Inside the electrical box of a slope mower stands a 12 V starter battery of 3.9 kg, 150 mm long, 87 mm wide and 110 mm high. Its front touches the box's wall; nothing else holds it on slopes of 40 degrees. This part must. The floor has two M5 threads, 59.5 mm to the right of the battery's middle plane, 17.5 and 32.5 mm ahead of its rear face. The next battery begins 80 mm from that plane. The terminals are on top, 19 mm from the front. A fuse holder with an M5 lug also needs a place on top of the battery, 28 mm right of the middle. The box is dry but shakes. 500 a year.

The battery can move up, back and to either side, and there are threads on one side only. So the strap rises from a foot on the right, crosses the top and hooks 18 mm down the left side. A second tab, just as deep, folds down behind the battery and keeps it against the front wall.

It is a 30 mm wide strip of 2 mm galvanised sheet, cut by laser and folded; inside a dry box the zinc is enough and no paint is needed. The foot ends 69.5 mm from the middle plane, 10.5 mm short of the next battery.

Two 6 mm holes, 15 mm apart, keep the foot from turning about a single screw. A 5 mm hole on top takes a pressed stud for the fuse holder. Two screws free the battery.

CAD program (FreeCAD, mm):

```python
"""Starter battery strap. It hooks over the battery from one side; a tab behind keeps the battery against the front wall.

The origin lies on the box's floor in the battery's middle plane, 25 mm ahead of its rear face; x points to the rear and y to the right.
"""

from math import sqrt

import FreeCAD as App
import Part
from FreeCAD import Vector

SIDES = (-1, 1)  # left, right
BOX_T = 2
STARTER_BATTERY = (150, 87, 110)
STARTER_STRAP_X = 127
STRAP_WIDTH = 30
STRAP_FOOT = 26
STRAP_HOLE = 16
STRAP_LIP = 20
FUSE_STUD_Y = 28


def rounded(corners):
    """A face from square corners (point, radius)."""
    points, ends, edges = [Vector(*c[0]) for c in corners], [], []
    for k, point in enumerate(points):
        radius = corners[k][1]
        back = (points[k - 1] - point).normalize()
        ahead = (points[(k + 1) % len(points)] - point).normalize()
        middle = point + (back + ahead).normalize() * (radius * (sqrt(2) - 1))
        ends.append((point + back * radius, middle, point + ahead * radius))
    for k, (start, middle, stop) in enumerate(ends):
        edges.append(Part.LineSegment(ends[k - 1][2], start).toShape())
        if corners[k][1]:
            edges.append(Part.Arc(start, middle, stop).toShape())
    return Part.Face(Part.Wire(edges))


STARTER_STRAP_HOLES = [(side * STRAP_WIDTH / 4, STARTER_BATTERY[1] / 2 + STRAP_HOLE) for side in SIDES]

out, foot, top = STARTER_BATTERY[1] / 2 + BOX_T, STARTER_BATTERY[1] / 2 + STRAP_FOOT, STARTER_BATTERY[2] + BOX_T
end = 2 * BOX_T + STARTER_BATTERY[0] - STARTER_STRAP_X
inner, outer = BOX_T, 2 * BOX_T  # bend radii

x = -STRAP_WIDTH / 2
strap = rounded([
    ((x, foot, BOX_T), 0),
    ((x, out, BOX_T), inner),
    ((x, out, top), outer),
    ((x, -out, top), outer),
    ((x, -out, top - STRAP_LIP), 0),
    ((x, -out + BOX_T, top - STRAP_LIP), 0),
    ((x, -out + BOX_T, top - BOX_T), inner),
    ((x, out - BOX_T, top - BOX_T), inner),
    ((x, out - BOX_T, 0), outer),
    ((x, foot, 0), 0),
]).extrude(Vector(STRAP_WIDTH, 0, 0))

y = -STRAP_WIDTH / 2
tab = rounded([
    ((end, y, top - STRAP_LIP), 0),
    ((end, y, top), outer),
    ((0, y, top), 0),
    ((0, y, top - BOX_T), 0),
    ((end - BOX_T, y, top - BOX_T), inner),
    ((end - BOX_T, y, top - STRAP_LIP), 0),
]).extrude(Vector(0, STRAP_WIDTH, 0))

part = strap.fuse(tab).removeSplitter()
for hole_x, hole_y in STARTER_STRAP_HOLES:
    part = part.cut(Part.makeCylinder(3, BOX_T, Vector(hole_x, hole_y, 0)))
part = part.cut(Part.makeCylinder(2.5, BOX_T, Vector(0, FUSE_STUD_Y, top - BOX_T)))

result = part
Part.show(result)
```
